- The only source of power in a clockwork toy, wound by a child's key.
- Datum: the key's axis.
- Inner end: fixes to a slotted drum, 7 mm in diameter, that turns with the key.
- Outer end: fixes to a steel pillar of 2 mm diameter, 14.1 mm from the axis. Two more pillars stand on the same circle.
- Width available: 7.3 mm between a film washer and a steel plate.
- Torque: at least 40 N mm when the toy stops, no more than 140 when wound, over about 5 turns.
- Its fully coiled state is the winding stop, and a child may then twist the key with 0.45 N m.
- Dry, with a trace of oil. Yearly need: 100,000.

The 5 turns between 40 and 140 N mm allow a rate of at most 20 N mm a turn. Strip of 7 × 0.25 mm, about 795 mm long, gives 206,000 × 7 × 0.25³ / 12 × 2π / 795 = 15. Kept about 3 turns wound when the toy stops, it still has 44 N mm, and it ends near 115. The stress is then 6 × 115 / (7 × 0.25²) = 1,580 MPa, so it must be hard spring steel, and its life needs a test.

Hook, coils and eye are bent in soft strip and hardened afterwards, because hard strip would crack at the hook's 0.75 mm inside radius. The program draws the spring as fitted, with 16 coils and already 3 turns wound, so it must be hardened with 13 coils, about 31 mm across. That is wider than the room between the pillars, so it comes wound in a keeper ring, which is stripped off as it goes in. From then on the coils stay inside the pillars.

The outer end closes round its pillar through 300°. Coiled tight, the spring's outermost turn has a radius of only about 8.6 mm, so the pull's lever is 8.6 + 1.2 = 9.8 mm, and a twist of 0.45 N m pulls there with about 450 / 9.8 = 46 N. That bends the eye with 46 × 1.2 = 55 N mm, less than the coils bear anyway.

CAD program (FreeCAD, mm):

```python
"""Mainspring, drawn as fitted and 3 turns wound, not as hardened. Half turns of growing radius. The inner end hooks into the core's slot, and the outer end closes round a pillar."""

import math
import FreeCAD as App
import Part
from FreeCAD import Vector

PILLAR_RING = 14.1
CORE_D = 7
SPRING_WIDE, SPRING_T, SPRING_HALF_TURNS, SPRING_OUTER = 7, 0.25, 32, 12.2
SPRING_TONGUE, SPRING_HOOK_R = 1, 0.75  # the radius inside the hook
SPRING_EYE, SPRING_EYE_R = 300, 1.1  # degrees, and the radius inside
SPRING_INNER = CORE_D / 2 + SPRING_T / 2
SPRING_STEP = (SPRING_OUTER - SPRING_INNER) / SPRING_HALF_TURNS
HOOK_X = CORE_D / 2 - SPRING_HOOK_R
SPRING_LEAD = math.sqrt(PILLAR_RING**2 - (SPRING_OUTER + SPRING_EYE_R + SPRING_T / 2) ** 2)

hook = SPRING_HOOK_R + SPRING_T / 2
eye = SPRING_EYE_R + SPRING_T / 2


def strip_side(d):
    """One side of the strip, from tongue to eye, at d outward from the middle of its thickness."""
    up = Vector(0, 0, 1)
    tongue = Part.makeLine(Vector(HOOK_X - SPRING_TONGUE, hook + d, 0), Vector(HOOK_X, hook + d, 0))
    edges = [tongue, Part.makeCircle(hook + d, Vector(HOOK_X, 0, 0), up, 0, 90)]
    for k in range(SPRING_HALF_TURNS):
        # the half turns lie below and above the x axis by turns
        centre = Vector(k % 2 * SPRING_STEP, 0, 0)
        start = 180 if k % 2 == 0 else 0
        edges.append(Part.makeCircle(SPRING_INNER + k * SPRING_STEP + d, centre, up, start, start + 180))
    edges.append(Part.makeLine(Vector(SPRING_OUTER + d, 0, 0), Vector(SPRING_OUTER + d, -SPRING_LEAD, 0)))
    edges.append(Part.makeCircle(eye - d, Vector(SPRING_OUTER + eye, -SPRING_LEAD, 0), up, 180, 180 + SPRING_EYE))
    return edges


outer = strip_side(SPRING_T / 2)
inner = strip_side(-SPRING_T / 2)
eye_end = Part.makeLine(outer[-1].Vertexes[-1].Point, inner[-1].Vertexes[-1].Point)
tongue_end = Part.makeLine(inner[0].Vertexes[0].Point, outer[0].Vertexes[0].Point)
outline = Part.Wire(outer + [eye_end] + inner[::-1] + [tongue_end])
spring = Part.Face(outline).extrude(Vector(0, 0, SPRING_WIDE))

result = spring
Part.show(result)
```
